Each load wheel of our reach truck has an open hub on its outer side. Please design the cover that keeps grit and stray pallet wrap away from the axle bolt and bearing.

- The hub's outer face is flat and 180 mm in diameter. Its central bore is 85 mm, with a 1 mm chamfer.
- Three M5 threads, 10 deep, lie evenly on a 104 mm pitch circle.
- The axle bolt's head ends 3.5 mm below the hub face and stands still while the hub turns, at up to about 130 rpm.
- Cover and fixings together must stay within 7 mm of the hub face, because the truck passes close to racking.

The bearings have their own seals. The cover takes only knocks from pallets and boots. It comes off whenever the axle bolt is checked. Quantity: 240 a year.

A flat disc is enough, since the bolt's head already lies 3.5 mm below the face. No dome has to be pressed. I cut it by laser from 3 mm S235, which shrugs off a knock, and paint it.

The diameter is 124 mm. That covers the chamfered bore by 18.5 mm all round and leaves about 7 mm of metal outside the screw holes. The holes are 5.5 mm, on the hub's 104 mm circle.

Low button-head M5 screws add 2.75 mm, so everything ends 5.75 mm from the hub face, inside the 7 allowed. I add no gasket, because the bearings are sealed and the disc only has to keep out coarse dirt.

CAD program (CadQuery, mm):

```python
"""Hub cap."""

import cadquery as cq

HUB_CAP_R = 62
HUB_CAP_T = 3
HUB_CAP_HOLES = 52
CLEARANCE = {3: 3.4, 4: 4.5, 5: 5.5, 6: 6.6, 8: 9, 10: 11, 12: 13.5, 16: 17.5}

result = (
    cq.Workplane("XY")
    .circle(HUB_CAP_R)
    .extrude(HUB_CAP_T)
    .faces(">Z")
    .workplane(origin=(0, 0, HUB_CAP_T))
    .polarArray(HUB_CAP_HOLES, 90, 360, 3)
    .hole(CLEARANCE[5])
)
```
